- Hangs one corner of a drone's spray tank from a landing leg, and also holds the end of a cross rung.
- Datum: a point on the leg's axis; x outward, y along the body, z up.
- Leg: 20 x 1.5 mm tube, leaning 20 degrees outward going down, with an M3 thread through both walls at the datum, square to the leg in the plane of the lean.
- Tank ledge: horizontal, 5 mm thick, with an 8 mm hole 23.3 mm inward of the datum. Its top is 33.4 mm below the datum.
- The ledge lies in a niche 24 mm wide, whose inner wall is 12 mm inward of the hole.
- The rung's tab is 18 mm tall and lies on the -y side. Its M3 screw is 18 mm from the leg's axis.
- Load: 165 N downward in a 3 g landing. If one side lands first, 330 N, and the splaying leg pulls the ledge outward with about 480 N.
- The tank is bolted from below.
- 6,000 a year.

The part has three jobs, so it is one PA6-GF30 moulding: a leaning clamp, an upright post and a web between them.

The clamp is 28 mm long. Its slit and ears point to -y and take the rung's screw. An M3 cross screw into the leg carries the weight. At 330 N its bearing on the two 1.5 mm leg walls is 37 MPa, so the clamp need not hold by friction.

The post is 16 mm across and 35 mm tall, which leaves 4 mm on each side in the niche. An M6 bolt comes up through ledge and post into a locknut that lies between two cheeks and cannot turn, so one tool from below is enough. The post is cored from the side and waisted, to avoid a thick lump.

At 330 N the bolt's 23 mm offset makes 7.7 N·m. The outward pull makes 480 x 0.033 = 16 N·m against it. A 4.4 mm web carries the difference; it is to be tested.

The part in CadQuery (millimetres):

```python
"""Mirrored tank bracket. The origin is the brief's datum, but z runs up the leg's axis, 20 degrees from upright, and x is square to the leg."""

import math
import cadquery as cq

DRAFT = 1  # moulded walls
RIB_DRAFT = 0.6  # ribs and cores
FIT = 0.15  # play of a tube in its socket; the tubes are precision-drawn or ground, within 0.1
LEAD = 0.6  # lead-in chamfers
CLEAR = {3: 3.4, 4: 4.5, 5: 5.5, 6: 6.6}  # clearance holes
NUT = {3: (5.5, 2.4, 4), 4: (7, 3.2, 5), 5: (8, 4.7, 6.2), 6: (10, 5.2, 7)}  # locknuts: across flats, hexagon, height
LEG_D = 20
SKID_X = 282
SKID_Z = 15
SPLAY = 20
FITTING_D = 25.5
FITTING_SEAT = 12.4
RUNG_S = (132, 350)
CLAMP_L, CLAMP_SCREW, EAR_T, SLIT = 28, 18, 3.5, 2.5
RUNG_H = 18
WAIST_Z = 308
LEDGE_T = 5
LEDGE_Z = WAIST_Z + LEDGE_T / 2
BRACKET_X, BRACKET_D, BRACKET_H, BRACKET_NUT_Z = 139, 16, 35, 29.5  # the post of a bracket, from the ledge
BRACKET_SOLE = 3.5  # the post is cored from the side between its sole and the nut's seat


def tan(angle):
    return math.tan(math.radians(angle))


def oblong(x0, x1, y0, y1):
    return [(x0, y0), (x1, y0), (x1, y1), (x0, y1)]


def inset(points, by):
    """The polygon with every side moved inward, counter-clockwise."""
    corners = [cq.Vector(x, y, 0) for x, y in points]
    if sum(a.cross(b).z for a, b in zip(corners, corners[1:] + corners[:1])) < 0:
        corners.reverse()
    normals = [cq.Vector(0, 0, 1).cross(b - a).normalized() for a, b in zip(corners, corners[1:] + corners[:1])]
    moved = [c + (m + n) * (by / (1 + m.dot(n))) for c, m, n in zip(corners, normals[-1:] + normals, normals)]
    return [(p.x, p.y) for p in moved]


def prism(points, z0, z1, draft, plane, radius=0):
    """A polygon at z0, drawn to z1 and narrowing by the draft."""
    sections = []
    for z in (z0, z1):
        corners = inset(points, abs(z - z0) * tan(draft))
        section = cq.Wire.makePolygon([cq.Vector(x, y, z) for x, y in corners], close=True)
        if radius:
            section = section.fillet2D(radius, section.Vertices())
        sections.append(section)
    return cq.Workplane(obj=cq.Solid.makeLoft(sections, True).moved(plane.location))


def turned(profile):
    """A profile of (radius, height), revolved about z."""
    return cq.Workplane("XZ").polyline(profile).close().revolve(360, (0, 0, 0), (0, 1, 0))


ALONG_Y = cq.Plane.named("ZX")  # sketch in (z, x), height along +y
ALONG_EARS = cq.Plane.named("XZ")  # sketch in (x, z), height along -y


def both_ways(points, half, draft, plane):
    """A block drafted to both sides of its parting."""
    return prism(points, 0, half, draft, plane).union(prism(points, 0, -half, draft, plane))


LEDGE = cq.Plane(
    cq.Location((0, 0, -RUNG_S[1]))
    * cq.Location((0, 0, 0), (0, 1, 0), SPLAY)
    * cq.Location((BRACKET_X - SKID_X, 0, LEDGE_Z - SKID_Z))
)  # the tank's ledge, seen from its bracket
EAR_FACE = SLIT / 2 + EAR_T


def clamp_ears(body, reach, height):
    """Adds a slit with two ears for an M3 screw at that reach along -y. The ears are drafted from their root."""
    ears = prism(oblong(-EAR_FACE, EAR_FACE, -height / 2, height / 2), reach - 7, reach + 5.5, RIB_DRAFT, ALONG_EARS, 1)
    slit = prism(oblong(-SLIT / 2, SLIT / 2, -height, height), 0, reach + 10, -RIB_DRAFT, ALONG_EARS)
    screw = cq.Workplane("YZ").center(-reach, 0).circle(CLEAR[3] / 2).extrude(6, both=True)
    return body.union(ears).cut(slit).cut(screw)


def leg_sleeve(length):
    r, bore = FITTING_D / 2, (LEG_D + FIT) / 2
    lip = bore + length / 2 * tan(RIB_DRAFT)
    half = [(r, 0), (r - 0.2, length / 2 - 0.5), (r - 0.7, length / 2), (lip + LEAD, length / 2), (lip, length / 2 - LEAD), (bore, 0)]
    return turned([*half, *((x, -z) for x, z in reversed(half[1:-1]))])


def make_tank_bracket():
    """The upper rung's clamp, with a post that stands on the tank's ledge. The bolt comes up through both, into a nut between two cheeks."""
    r, flats = BRACKET_D / 2, NUT[6][0] / 2 + 0.1
    side = cq.Plane(origin=LEDGE.origin, xDir=LEDGE.zDir, normal=LEDGE.yDir)
    post = [(0, 0), (r, 0), (r, 2), (r - 1.5, 4), (r - 1.5, BRACKET_NUT_Z - 5), (r, BRACKET_NUT_Z - 2), (r, BRACKET_H), (0, BRACKET_H)]
    sole, neck = (LEDGE.toWorldCoords((r - 3, 0, z)) for z in (1, BRACKET_NUT_Z - 1))
    web = [(sole.z, sole.x), (sole.z - 1, sole.x + 4), (0.5 - CLAMP_L / 2, -LEG_D / 2 - 1.2), (neck.z + 5, -LEG_D / 2 - 1.2), (neck.z, neck.x)]

    bracket = (
        leg_sleeve(CLAMP_L)
        .union(cq.Workplane(obj=turned(post).val().moved(LEDGE.location)))
        .union(both_ways(web, 2.2, DRAFT, ALONG_Y))
    )
    bracket = clamp_ears(bracket, CLAMP_SCREW, RUNG_H)

    bolt = cq.Workplane(LEDGE).workplane(offset=-1).circle(CLEAR[6] / 2).extrude(BRACKET_H + 1)
    nut = both_ways(oblong(BRACKET_NUT_Z, BRACKET_H + 1, -flats, flats), r + 1, -RIB_DRAFT, side)
    core = prism(oblong(BRACKET_SOLE, BRACKET_NUT_Z - BRACKET_SOLE, -CLEAR[6] / 2, CLEAR[6] / 2), 0, -r - 1, -DRAFT, side)
    seat = both_ways(oblong(-CLAMP_L, CLAMP_L, FITTING_SEAT, LEG_D), 5, -RIB_DRAFT, ALONG_Y)
    screw = cq.Workplane("YZ").workplane(offset=-FITTING_D / 2 - 1).circle(CLEAR[3] / 2).extrude(FITTING_D / 2 + 1 + LEG_D)
    return bracket.cut(bolt).cut(nut).cut(core).cut(seat).cut(screw)


result = make_tank_bracket()
```
